The front half of a pocket cigar cutter's housing; 50,000 a year. From the housing's centre, x runs across, y up and z forward from the joint.

- Pass a 25.4 mm cigar centred at y 4.3.
- Guide a blade 36.2 × 0.8 mm along the joint; its lower end travels from y −23.4 to −0.4.
- Clear the rear half's blade, also 36.2 mm wide, which slides just behind the joint and leaves at the lower end.
- Hold two 2 mm pins at x ±15.9, z 3.2, by knurled heads 2.15 mm across and 2.4 mm long, pressed in flush from below. The pins carry 3.4 mm springs seated at y −23.8, lugs 3.5 mm wide reaching z 5, and 4 mm buffers ending at y 24.2 (90 N each).
- Guide a latch at y −15.5: bar 1.52 mm thick, x ±12.85, stopping at z 5; feet to x ±15.2, z 1; button 8.9 mm.
- Take 2 mm pegs, 1.5 long, at (±20.3, 11), and M1.6 screws at (±20.2, ±20) reaching z 3.3, unseen from the front.
- Stop the grips at both ends, on arcs through (±10.8, ±26.7) and (0, ±30.4).

Channels, bosses and a window in one piece, 50,000 times a year, call for zinc die casting with one straight pull. The half is 6.5 mm deep, which leaves a 1.2 mm face over the spring channels.

Draft would spoil the blade's guide, so the slideway is milled: 36.4 mm wide and 0.82 mm deep, for 0.1 mm of play at each side of the blade. The window is 26.2 mm wide, so the cigar still passes after powder coating.

The channels are 4 mm wide at the joint and narrow to about 3.8 mm at the pins' height. They pinch the 4 mm buffers, which then stay in when the shell is turned over. The 2.05 mm pin holes cross the die's pull and are drilled through the lower end wall, leaving zinc around them for the springs to seat on.

The button's bore is 9.2 mm at the face and widens inward with the draft. Threads for the M1.6 screws are tapped 3.9 mm deep and end blind, about 1.6 mm under the face.

The part in CadQuery (millimetres):

```python
"""Front shell."""

from math import acos, cos, radians, sin, sqrt, tan
import cadquery as cq

outer_draft, core_draft = 1.5, 2
wall, rib, end_wall, root_r, core_r = 1.2, 1.3, 1.5, 0.4, 0.8
waist, bulge, wave_r = 21.3, 23, 45
shell_corner, arch_foot, arch_top = (22.2, 26.2), (10.8, 26.7), 30.4
corner_r, shell_edge_r = 0.7, 0.5
window_w, window_l, window_y, window_chamfer = 26.2, 33, 7.7, 0.7
shell_t = 6.5  # each half
floor = shell_t - wall
bed_w, bed_end, bed_r, bed_relief = 36.4, 23.8, 3.25, 0.05  # milled slideway of a blade
lane_x, lane_w, lane_r = 15.9, 4, 0.5  # channel of an opening spring
peg_d = 2
peg_play = 0.3
peg_hole_depth = 4.2
peg_x = 20.3
peg_y = 11
shell_screw_x = 20.2
shell_screw_y = 20
shell_thread = dict(d=1.6, drill=1.25, tapped=3.9, drilled=4.5)  # M1.6
stroke = 22.5
blade_t = 0.8
blade_play = 0.04
bed_depth = blade_t + blade_play / 2
slot_play = 0.3
button_d = 8.9
button_y = -15.5
button_play = 0.3
pawl_t, pawl_limb, pawl_play, pawl_top, stem_x = 1.52, 1.9, 0.25, 5, 11.9
foot_out = 15.2
foot_top = 1
opening_spring = dict(wire=0.33, outer=3.4, active_coils=33, free_length=45.5, fitted_length=15)
pin_z = 3.2
pin_head_l = 2.4
pin_hole_d = 2.05
lug_l = 4
buffer_l = 6.5
lug_y = opening_spring["fitted_length"] + lug_l / 2 - bed_end
lane_end = lug_y + lug_l / 2 + stroke + buffer_l


def lean(depth):
    return depth * tan(radians(core_draft))


def pair(x, y=0):
    return [(-x, y), (x, y)]


def drafted(outline, height, angle=core_draft, top_r=0):
    """A prism on the outline's plane that narrows as it rises, with a rounded top edge."""
    prism = outline.extrude(height, taper=angle)
    if top_r:
        prism = prism.faces(">Z").edges().fillet(top_r)
    return prism


def tapped_hole(d, drill, tapped, drilled):
    """A blind thread from z = 0 upward, ending in the drill's point."""
    return (
        cq.Workplane("XZ")
        .polyline([(0, 0), (d / 2, 0), (d / 2, tapped), (drill / 2, tapped), (drill / 2, drilled), (0, drilled + 0.3 * drill)])
        .close()
        .revolve(360, (0, 0, 0), (0, 1, 0))
    )


def shell_outline(sharp=False):
    turn = acos(1 - (bulge - waist) / (2 * wave_r))
    wave_x, wave_y = (waist + bulge) / 2, wave_r * sin(turn)
    (cx, cy), (fx, fy) = shell_corner, arch_foot
    shoulder = cq.Edge.makeTangentArc(
        cq.Vector(wave_x, wave_y, 0), cq.Vector(sin(turn), cos(turn), 0), cq.Vector(cx, cy, 0)
    )
    middle = shoulder.positionAt(0.5)
    mx, my = middle.x, middle.y
    outline = (
        cq.Workplane()
        .moveTo(wave_x, -wave_y)
        .threePointArc((waist, 0), (wave_x, wave_y))
        .threePointArc((mx, my), (cx, cy))
        .lineTo(fx, fy)
        .threePointArc((0, arch_top), (-fx, fy))
        .lineTo(-cx, cy)
        .threePointArc((-mx, my), (-wave_x, wave_y))
        .threePointArc((-waist, 0), (-wave_x, -wave_y))
        .threePointArc((-mx, -my), (-cx, -cy))
        .lineTo(-fx, -fy)
        .threePointArc((0, -arch_top), (fx, -fy))
        .lineTo(cx, -cy)
        .threePointArc((mx, -my), (wave_x, -wave_y))
        .close()
        .val()
    )
    if sharp:
        return outline
    return outline.fillet2D(corner_r, [v for v in outline.Vertices() if abs(v.Center().y) > bed_end])


def window_outline(z=0):
    return cq.Workplane(origin=(0, window_y, z)).slot2D(window_l, window_w, 90)


def pawl_slot(half_length, depth):
    slot = (
        cq.Sketch()
        .rect(2 * (half_length + slot_play), pawl_t + pawl_play + lean(depth))
        .vertices()
        .fillet(root_r)
    )
    return drafted(cq.Workplane(origin=(0, button_y, 0)).placeSketch(slot), depth, core_draft / 2)


def lane_bar(width, length):
    """A long bar with drafted sides and rounded top edges."""
    top = width / 2 - lean(floor)
    return (
        cq.Workplane("XZ")
        .polyline([(-width / 2, 0), (width / 2, 0), (top, floor), (-top, floor)])
        .close()
        .extrude(length, both=True)
        .faces(">Z")
        .edges("|Y")
        .fillet(root_r)
    )


def spring_lane():
    """Its drafted walls pinch the buffers, which stay in when a shell is turned over."""
    lane_l = lane_end + bed_end + 2 * lean(floor)
    lane = lane_bar(lane_w, lane_l).intersect(lane_bar(lane_l, lane_l).rotate((0, 0, 0), (0, 0, 1), 90))

    # the corners are conical, and the root radius runs around them up to their axes
    square_corners = (
        cq.Workplane()
        .rect(lane_w, lane_l, forConstruction=True)
        .vertices()
        .rect(2 * lane_r, 2 * lane_r)
        .extrude(shell_t)
    )
    angle = radians(core_draft)
    root_x = lane_r - lean(floor - root_r) - root_r / cos(angle)
    root_z = floor - root_r
    round_corners = (
        cq.Workplane("XZ", origin=(lane_w / 2 - lane_r, lane_l / 2 - lane_r, 0))
        .lineTo(lane_r, 0)
        .lineTo(root_x + root_r * cos(angle), root_z + root_r * sin(angle))
        .threePointArc(
            (root_x + root_r * cos(radians(45)), root_z + root_r * sin(radians(45))),
            (0, root_z + sqrt(root_r**2 - root_x**2)),
        )
        .close()
        .revolve(90, (0, 0, 0), (0, 1, 0))
        .mirror("YZ", union=True)
        .mirror("XZ", union=True)
    )
    return lane.cut(square_corners).union(round_corners)


bore_d = button_d + button_play + 2 * lean(shell_t)

# housing and window
shell = drafted(cq.Workplane().add(shell_outline()).toPending(), shell_t, outer_draft, shell_edge_r)
shell = shell.cut(window_outline().extrude(bed_depth))
shell = shell.cut(drafted(window_outline(bed_depth), shell_t, -outer_draft))
window_edges = shell.faces(">Z").val().innerWires()[0].Edges()
shell = shell.newObject(window_edges).chamfer(window_chamfer)

# the slideway of the shell's own blade, and a shallow relief for the other blade
bed = (
    cq.Workplane(origin=(0, shell_corner[1] * 2 - bed_end, 0))
    .box(bed_w, 4 * shell_corner[1], bed_depth, centered=(True, True, False))
    .edges("|Z")
    .fillet(bed_r)
)
relief = cq.Workplane().box(bed_w, 4 * shell_corner[1], bed_relief, centered=(True, True, False))
shell = shell.cut(bed).cut(relief)

# pockets, around the window's wall and the button's collar
cores = (
    cq.Sketch()
    .face(shell_outline(sharp=True).offset2D(-end_wall, "intersection")[0])
    .rect(2 * (lane_x - rib) - lane_w, 2 * arch_top, mode="i")
    .push([(0, window_y)])
    .slot(window_l - window_w, window_w + 2 * wall, 90, mode="s")
    .reset()
    .push([(0, button_y)])
    .circle(bore_d / 2 + wall, mode="s")
    .rect(bed_w, pawl_t + 2 * rib, mode="s")  # a rib to each side that guides the pawl's bar
    .reset()
    .clean()
    .vertices()
    .fillet(core_r)
)
shell = shell.cut(drafted(cq.Workplane().placeSketch(cores), floor, top_r=root_r))

# spring lanes
lane = spring_lane()
for x, y in pair(lane_x, (lane_end - bed_end) / 2):
    shell = shell.cut(lane.translate((x, y, 0)))

# pin holes, through the end wall that the shell's own blade closes toward, where its springs seat
pin_holes = (
    cq.Workplane("XZ", origin=(0, 1 - bed_end, 0))
    .pushPoints(pair(lane_x, pin_z))
    .circle(pin_hole_d / 2)
    .extrude(pin_head_l + 2)
)
shell = shell.cut(pin_holes)

# button and pawl
shell = shell.cut(drafted(cq.Workplane(origin=(0, button_y, 0)).circle(bore_d / 2), shell_t))
shell = shell.cut(pawl_slot(stem_x + pawl_limb / 2, pawl_top))
shell = shell.cut(pawl_slot(foot_out, foot_top + root_r))

# pegs and screws
peg_holes = cq.Workplane().pushPoints(pair(peg_x, peg_y)).circle((peg_d + peg_play) / 2)
shell = shell.cut(drafted(peg_holes, peg_hole_depth))
screw_hole = tapped_hole(**shell_thread).val()
screw_holes = (
    cq.Workplane()
    .rarray(2 * shell_screw_x, 2 * shell_screw_y, 2, 2)
    .eachpoint(lambda loc: screw_hole.moved(loc))
)
shell = shell.cut(screw_holes)

result = shell
```
